A patrol robot's rear castors each hang on an arm that swings up over bumps. Take y sideways from the robot's centre line and z from the floor. The arm turns on a 12 mm pin along the robot at y = 32, z = 258, in flanged bushes of 14 mm outside, between ribs whose faces are 151.2 mm apart. The castor's plate bolts on from below at z = 235, with four M10 on 105 x 80 centred on y = 190. A 30 mm spring pushes down at y = 95, round a fixed 10 mm bolt. The body's floor is at z = 295 and its side skin at y = 248. The castor should rise about 22 mm and then stop. Shocks reach 450 N at the castor. The floor is often wet; 400 arms are needed a year.

I fold a channel from 4 mm S235: a flat base for castor and spring, and two cheeks that carry the bushes 148 mm apart. That wide stance resists the twist of a trailing castor. Laser and brake need no tooling at 400 a year, and the two bush seats are reamed in line after folding. Powder coat deals with the wet.

The cheeks are 37 mm high at the pivot and 30 at the outer end, y = 244. After about 8° that end meets the body's floor, which makes the upper stop without another part. At the spring the moment is at most 450 × 95 = 43 N m. The two cheeks alone, 35 mm high there, take it at 26 MPa. The bolt's hole is a slot of 15 x 11 mm, since the arm tilts round a bolt that doesn't.

The part in FreeCAD (millimetres):

```python
"""Caster arm."""

import FreeCAD as App
import Part
from FreeCAD import Vector

SIDES = (-1, 1)  # right, left
CASTER_Y = 190
CASTER_H = 235
CASTER_HOLES = (105, 80)  # 140 x 110 top plate
ARM_T, ARM_R, ARM_HALF = 4, 4, 74
PIVOT_Y = 32
PIVOT_Z = 258
ARM_END_Y, ARM_END_Z = 244, 265
SPRING_Y = 95
CLEAR = {1.6: 1.8, 3: 3.4, 4: 4.5, 5: 5.5, 6: 6.6, 8: 9, 10: 11}

caster_bolts = [Vector(x * CASTER_HOLES[0] / 2, y * CASTER_HOLES[1] / 2, -4) for x in SIDES for y in SIDES]


def round_cross_edge(shape, y, z, r):
    """Rounds the edge that runs across the arm at (y, z)."""
    edges = [e for e in shape.Edges if (e.CenterOfMass - Vector(0, y, z)).Length < 1e-4]
    return shape.makeFillet(r, edges)


def round_bends(shape, half, z, r):
    """Rounds the two lengthwise edges at x = -half and x = half, at height z."""
    edges = [
        e for e in shape.Edges
        if abs(abs(e.CenterOfMass.x) - half) < 1e-4 and abs(e.CenterOfMass.z - z) < 1e-4
    ]
    return shape.makeFillet(r, edges)


def slot(center, length, width, depth):
    """A round-ended slot along y, from its center down."""
    r = width / 2
    s = length / 2 - r
    a, b = center + Vector(r, -s, 0), center + Vector(r, s, 0)
    c, d = center + Vector(-r, s, 0), center + Vector(-r, -s, 0)
    wire = Part.Wire([
        Part.LineSegment(a, b).toShape(),
        Part.Arc(b, center + Vector(0, length / 2, 0), c).toShape(),
        Part.LineSegment(c, d).toShape(),
        Part.Arc(d, center + Vector(0, -length / 2, 0), a).toShape(),
    ])
    return Part.Face(wire).extrude(Vector(0, 0, -depth))


def make_caster_arm():
    top = PIVOT_Z + 15
    side = [(PIVOT_Y - 18, CASTER_H), (ARM_END_Y, CASTER_H), (ARM_END_Y, ARM_END_Z), (PIVOT_Y - 18, top)]
    outline = Part.makePolygon([Vector(-ARM_HALF, y, z) for y, z in side + side[:1]])
    arm = Part.Face(outline).extrude(Vector(2 * ARM_HALF, 0, 0))
    arm = round_cross_edge(arm, ARM_END_Y, ARM_END_Z, 5)
    arm = round_cross_edge(arm, PIVOT_Y - 18, top, 12)
    arm = round_bends(arm, ARM_HALF, CASTER_H, ARM_R + ARM_T)

    # the channel between the two flanges
    half, floor = ARM_HALF - ARM_T, CASTER_H + ARM_T
    inside = Part.makeBox(2 * half, ARM_END_Y + 10, top + 10 - floor, Vector(-half, 0, floor))
    arm = arm.cut(round_bends(inside, half, floor, ARM_R))

    # pivot, caster bolts and spring slot
    cuts = [Part.makeCylinder(14 / 2, 2 * ARM_HALF + 2, Vector(-ARM_HALF - 1, PIVOT_Y, PIVOT_Z), Vector(1, 0, 0))]
    for p in caster_bolts:
        cuts.append(Part.makeCylinder(CLEAR[10] / 2, 4 + ARM_T + 1, Vector(0, CASTER_Y, CASTER_H) + p))
    cuts.append(slot(Vector(0, SPRING_Y - 1.5, floor + 1), 15, 11, ARM_T + 2))
    for c in cuts:
        arm = arm.cut(c)
    return arm.removeSplitter()


result = make_caster_arm()
Part.show(result)
```
